Job: protect the thick welding hose where it runs up the outside of a robot's lower arm, since workpieces can strike it from the front.
- Datum: the lower of two M6 threads in bosses on the arm. The second is 90 mm above it.
- The boss faces stand 1 mm proud of the arm.
- Hose: 22 mm outside diameter, parallel to the line of the threads, its centre 20 mm in front of that line and 18 mm out from the boss faces.
- It runs straight from 10 mm below the datum to 110 mm above it, and must not rub. Below that it swings forward to a clip 110 mm under the datum, where its centre is 39.5 mm in front of the line and 14 mm out.
- A knock of 200 N from the front, at the outermost edge, must leave no bend.
- Weld spatter; 1,500 a year.

One bend in 3 mm sheet does this job: a leg on the bosses and a leg standing in front of the hose. DC01 is laser-cut and folded, tumbled and powder-coated. A plastic guard would suffer from spatter.

The standing leg reaches 49 mm out from the bosses. The hose ends at 29 mm, so a flat workpiece meets steel first. Along the straight run there are 4 mm between hose and sheet on both legs, and the screw heads clear the hose by more than 6 mm. At the bracket's lower end, 18 mm below that run, the hose has already swung nearly 2 mm forward, so only about 2 mm are left to the standing leg.

The bracket is 138 mm long, from 28 mm below the lower screw to 20 mm above the upper one, and so covers the whole straight run. At 200 N the bend sees 200 × 46 = 9,200 Nmm on a section of 207 mm³, or 44 MPa. Across the two 6.6 mm screw holes it is about 51 MPa. Even soft DC01 yields only from 140 MPa.

The part in CadQuery (millimetres):

```python
"""Hose bracket. x points forward, -y out from the arm and z up along it; the brief's datum, the lower thread, is at (18, -229, 250)."""

import cadquery as cq

CLEARANCE = 6.6

HUB_FACE = -229
HOSE_BRACKET_SCREWS = [(18, 250), (18, 340)]
GUARD_LOW, GUARD_HIGH, GUARD_REAR, GUARD_FRONT, GUARD_OUT = 222, 360, 6, 56, -278

t = 3
middle = (GUARD_LOW + GUARD_HIGH) / 2

bracket = (
    cq.Workplane("XY", origin=(0, 0, GUARD_LOW))
    .polyline([
        (GUARD_REAR, HUB_FACE),
        (GUARD_FRONT, HUB_FACE),
        (GUARD_FRONT, GUARD_OUT),
        (GUARD_FRONT - t, GUARD_OUT),
        (GUARD_FRONT - t, HUB_FACE - t),
        (GUARD_REAR, HUB_FACE - t),
    ])
    .close()
    .extrude(GUARD_HIGH - GUARD_LOW)
    .edges(cq.selectors.NearestToPointSelector((GUARD_FRONT, HUB_FACE, middle)))
    .fillet(2 * t)
    .edges(cq.selectors.NearestToPointSelector((GUARD_FRONT - t, HUB_FACE - t, middle)))
    .fillet(t)
    .copyWorkplane(cq.Workplane("XZ", origin=(0, HUB_FACE - t, 0)))
    .pushPoints(HOSE_BRACKET_SCREWS)
    .hole(CLEARANCE, t)
)

result = bracket
```
